The mast is the moving upright of a robot's lift and carries torso, head and arms. Datum: centre of its foot, z up, y forward.
- Carriage against its back, with its face at y −24.5, from z 0 to 170, with M5 threads at x ±42, z 60 and 160; screws come from the front.
- Lift nut's plate under the foot: four M6 screws at x ±43, y ±18.
- Shoulder plate on top, at z 650: four M8 screws in the same pattern.
- A cable-chain bracket on each side: two M4 screws at y −18, z 82 and 98.
- Cables up to 8 mm thick enter from both sides at z 177, through grommets for 16 mm holes, and leave at the top.
- Loads: 120 Nm bending it forward, 35 kg on top, 1000 N from the nut.
- Free room: 69 mm to each side of the centre, 32 mm to the front, and 27 mm to the back above the carriage.
- 120 a year.

Screws enter both ends and cables run inside, which suits a hollow section with solid corners. I use a 100 x 50 mm extrusion in 6063-T6 with 3 mm walls and 14 mm corner bosses. The bosses take the M6 threads at the foot and the M8 threads at the top, each three diameters deep, so no end plates have to be welded on.

The weakest section lies at the upper carriage screws, where two 5.5 mm holes cross the bosses. About 15,000 mm³ of section modulus remains there, and 120 Nm gives 8 MPa. In bending, strength is no concern.

An extrusion is not flat enough to seat the carriage, so its back is faced by 0.5 mm over the lowest 172 mm. The carriage screws pass right through the mast. Between the bosses they cross 22 mm of hollow, which only the 3 mm side walls hold open, 6.5 mm off the screws' line. Full torque for a class 12.9 screw, about 10 Nm, pulls with some 10 kN and would bend these walls. So the screws are tightened to 3 Nm, which clamps with about 3000 N each. The bosses spread this over about 100 mm of side wall, the distance from screw to screw, and it bends the wall with 3000 x 6.5 / (100 x 3² / 6) = 130 MPa. The alloy yields at 170 MPa, and full torque would give over 400. The 120 Nm pull on each upper screw with about 330 N, well under the clamping force. All holes are made in a jig after sawing.

CAD program (CadQuery, mm):

```python
"""Mast."""

import cadquery as cq

PITCH = {4: 0.7, 6: 1, 8: 1.25}
CLEAR = {5: 5.5}

BEARING, GEAR, MOTOR = 11, 15, 17  # lengths along the axis, from the output backward
BELL_FLANGE = 5
MOUNT_Z = -BEARING - GEAR - MOTOR - BELL_FLANGE
SHOULDER_Z = 1126
SWING_DROP = 41
PROFILE, PROFILE_WALL, PROFILE_BOSS = (100, 50), 3, 14  # one extrusion serves column, mast and spine
MAST_Z = 375
SKIM = 0.5
MAST_FACED = 172
MAST_SCREW_Z = (MAST_Z + 60, MAST_Z + 160)
SHOULDER_PLATE = 12
SHOULDER_TOP = SHOULDER_Z - SWING_DROP + MOUNT_Z
MAST_TOP = SHOULDER_TOP - SHOULDER_PLATE
SPINE_BORE = 16
MAST_HOLE_Z = 552
CHAIN_SCREWS = ((0, 8), (0, -8))
CHAIN_MOVING_Z = 465

WIDTH, DEPTH = PROFILE
LENGTH = MAST_TOP - MAST_Z


def tap(places, d, depth):
    """Blind tapped holes; the core hole runs four pitches further."""
    core, floor = (d - PITCH[d]) / 2, -depth - 4 * PITCH[d]
    hole = (
        cq.Workplane("XZ")
        .polyline([(0, 0), (d / 2, 0), (d / 2, -depth), (core, -depth), (core, floor), (0, floor - 0.6 * core)])
        .close()
        .revolve(360, (0, 0), (0, 1))
        .val()
    )
    return places.eachpoint(lambda at: hole.moved(at), useLocalCoordinates=True)


def profile_holes(plane):
    """The four corner bosses of the extrusion."""
    return cq.Workplane(plane).rarray(WIDTH - PROFILE_BOSS, DEPTH - PROFILE_BOSS, 2, 2)


def extrusion(length, foot_screw, top_screw):
    hollow = (
        cq.Workplane("XY")
        .rect(WIDTH - 2 * PROFILE_WALL, DEPTH - 2 * PROFILE_BOSS)
        .extrude(length)
        .union(
            cq.Workplane("XY")
            .rect(WIDTH - 2 * PROFILE_BOSS, DEPTH - 2 * PROFILE_WALL)
            .extrude(length)
        )
        .edges("|Z")
        .fillet(2)
    )
    foot = cq.Plane((0, 0, 0), (1, 0, 0), (0, 0, -1))
    top = cq.Plane((0, 0, length), (1, 0, 0), (0, 0, 1))
    return (
        cq.Workplane("XY")
        .rect(WIDTH, DEPTH)
        .extrude(length)
        .edges("|Z")
        .fillet(0.5)
        .cut(hollow)
        .cut(tap(profile_holes(foot), foot_screw, 3 * foot_screw))
        .cut(tap(profile_holes(top), top_screw, 3 * top_screw))
    )


def mast_holes():
    x = (WIDTH - PROFILE_BOSS) / 2 - 1
    return [(way * x, z - MAST_Z) for way in (1, -1) for z in MAST_SCREW_Z]


mast = extrusion(LENGTH, 6, 8)

mast = mast.cut(
    cq.Workplane("XZ", origin=(0, DEPTH / 2, 0))
    .pushPoints(mast_holes())
    .circle(CLEAR[5] / 2)
    .extrude(DEPTH)
)

# faced for the carriage
mast = mast.cut(
    cq.Workplane("XY", origin=(0, SKIM - DEPTH, 0))
    .box(2 * WIDTH, DEPTH, MAST_FACED, centered=(True, True, False))
)

# On both narrow sides of the extrusion, with Y upward.
for way in (1, -1):
    flank = cq.Plane((way * WIDTH / 2, 0, CHAIN_MOVING_Z - MAST_Z), (0, 1, 0), (way, 0, 0))
    feet = [((PROFILE_BOSS - DEPTH) / 2, y) for _, y in CHAIN_SCREWS]
    mast = mast.cut(tap(cq.Workplane(flank).pushPoints(feet), 4, 8))

# the trunks go on inside
mast = mast.cut(
    cq.Workplane("YZ", origin=(0, 0, MAST_HOLE_Z - MAST_Z))
    .circle(SPINE_BORE / 2)
    .extrude(WIDTH / 2, both=True)
)

result = mast
```
